- Needed: 5 million a year, one on each 25 mL disposable pipette, to connect its tube to a hand-held controller and house its filter.
- Tube: clear polystyrene, 14.5 mm outside, 12.7 mm bore (±0.05), cut square. Its upper end face is the datum. The joint must hold 3 kPa of suction.
- Controller: a silicone cone narrowing from 9.3 to 4.3 mm over 22 mm, made for the standard 8.0 mm mouth end. It takes in the top 16 mm, seals on the outside, and is pushed on with up to 20 N.
- Filter: a porous fibre plug, 6.1 mm across when free and 10 mm long, fitted from the top. It wants 10 to 20% squeeze and must not be blown down into the tube.
- Side load: 2 N on the pipette's tip, 318 mm below the datum, while the controller holds the top.
- It meets air and aerosol, and ethanol as a wipe on the outside, is sterilised, and is used once.

The controller seals on the outside of the neck, so that surface must have no seam or gate mark. The piece is injection moulded with an unsplit neck cavity, gated and parted at the top of the skirt. Medical polystyrene matches the tube for an ultrasonic weld: a 12.6 mm pilot, then a 12.95 mm step that melts into the bore.

The neck is 24 mm long and 8.0 mm across at half its length, with 0.5° of draft and a rounded rim. Its bore squeezes the plug 12 to 15% and opens to 6.6 mm at the mouth to lead it in. A rib with a 4 mm hole stops the plug level with the datum.

Side load decides the root. At the controller's mouth, 2 N × 329 mm on a 41 mm³ section gives 16 MPa. The root's corner raises that to an estimated 28 MPa, to be tested, against about 40 MPa for the material. Hence the 1.5 mm radius and the 20° shoulder, 1.5 mm thick, on which the welding horn also bears. Ethanol can craze stressed polystyrene below its dry strength, so the root must be tested freshly wiped as well as dry.

CAD program (OpenSCAD, mm):

```openscad
// Mouthpiece. Along z from the seam, which is level with the top of the plug's rib.

$fn = 96;

DRAFT = 0.5;  // degrees a side on the moulded pieces
BARREL_D = 14.5;
BORE = 12.7;
SPIGOT_L = 1.8;
SPIGOT_BORE = 11.5;
WELD_D = BORE + 0.25;  // drawn as moulded, before the interference melts
WELD_L = 1.1;
PILOT_D = BORE - 0.1;
PILOT_L = 0.5;
TRAP_W = 0.4;
TRAP_H = 0.4;
TRAP_R = 0.15;
DRAIN_D = 12.1;  // the spigot's bore flares to this, so that liquid runs off its end
NECK_D = 8;  // at half its length
NECK_L = 24;
SKIRT_L = 3;  // from the seam to the neck
SHOULDER_SLOPE = 20;  // the welding horn bears on this cone
SHOULDER_R = 1;
ROOT_R = 1.5;
RIM_R = 0.4;
SHOULDER_WALL = 1.5;
HOLLOW_R = 0.75;
SEAT_BORE = 5.2;
LEAD_IN = 0.5;  // funnels the plug into the neck
LEAD_IN_L = 2;
SOCKET_D = 7.6;  // the neck runs on under the shoulder to house the plug
RIB_BORE = 4;  // the rib keeps the plug out of the barrel
RIB_H = 0.8;

// What the draft changes a diameter by over this length.
function taper(length) = 2 * length * tan(DRAFT);

// The spigot's bore, this far behind the seam.
function spigot_bore(depth) = SPIGOT_BORE - taper(SPIGOT_L - PILOT_L + depth);

NECK_ROOT_D = NECK_D + taper(NECK_L / 2);
NECK_END_D = NECK_D - taper(NECK_L / 2);
SLOPE = tan(SHOULDER_SLOPE);
SHOULDER_EDGE = SKIRT_L - SLOPE * (BARREL_D - NECK_ROOT_D) / 2;  // above the seam

function xy(p) = [p[0], p[1]];
function unit(v) = v / norm(v);

// The arc of radius r that rounds corner p between its neighbours a and b.
function arc(a, p, b, r) =
    let (
        u = unit(a - p),
        v = unit(b - p),
        half = acos(u * v) / 2,
        centre = p + unit(u + v) * r / sin(half),
        start = p + u * r / tan(half) - centre,
        from = atan2(start[1], start[0]),
        sweep = (cross(u, v) < 0 ? 1 : -1) * (180 - 2 * half),
        steps = ceil($fn * abs(sweep) / 360)
    )
    [for (i = [0 : steps]) centre + r * [cos(from + sweep * i / steps), sin(from + sweep * i / steps)]];

// Polygon whose corners are [x, y], or [x, y, radius] where they are rounded.
module rounded_polygon(corners) {
    n = len(corners);
    polygon([
        for (i = [0 : n - 1])
            let (p = corners[i])
            each len(p) < 3 ? [p]
                : arc(xy(corners[(i + n - 1) % n]), xy(p), xy(corners[(i + 1) % n]), p[2])
    ]);
}

top = SKIRT_L + NECK_L;
mouth = SEAT_BORE + taper(top - LEAD_IN_L);
ceiling = SKIRT_L - SHOULDER_WALL / cos(SHOULDER_SLOPE);
rim = [NECK_END_D / 2, top, RIM_R];
shoulder = [BARREL_D / 2, SHOULDER_EDGE, SHOULDER_R];
root = [NECK_ROOT_D / 2, SKIRT_L, ROOT_R];
bore = [[mouth / 2 + LEAD_IN, top], [mouth / 2, top - LEAD_IN_L], [SEAT_BORE / 2, 0]];
rib = [[RIB_BORE / 2, 0], [(RIB_BORE - taper(RIB_H)) / 2, -RIB_H], [SOCKET_D / 2, -RIB_H]];
eaves = ceiling - SLOPE * (SPIGOT_BORE - NECK_ROOT_D) / 2;
hollow = [[NECK_ROOT_D / 2, ceiling, HOLLOW_R], [spigot_bore(eaves) / 2, eaves, HOLLOW_R]];

// Half section from the spigot's bore to the shoulder's edge, with the trap's corners rounded.
trap_d = WELD_D + 2 * TRAP_W;
pilot = SPIGOT_L - PILOT_L;
joint = [
    [SPIGOT_BORE / 2, -pilot],
    [DRAIN_D / 2, -SPIGOT_L],
    [(PILOT_D - taper(PILOT_L)) / 2, -SPIGOT_L],
    [PILOT_D / 2, -pilot],
    [(WELD_D - taper(WELD_L)) / 2, -WELD_L],
    [(WELD_D + taper(TRAP_H)) / 2, TRAP_H, TRAP_R],
    [(trap_d - taper(TRAP_H)) / 2, TRAP_H, TRAP_R],
    [trap_d / 2, 0],
    [BARREL_D / 2, 0]
];

module mouthpiece() {
    rotate_extrude()
        rounded_polygon(concat([rim], bore, rib, hollow, joint, [shoulder, root]));
}

mouthpiece();
```
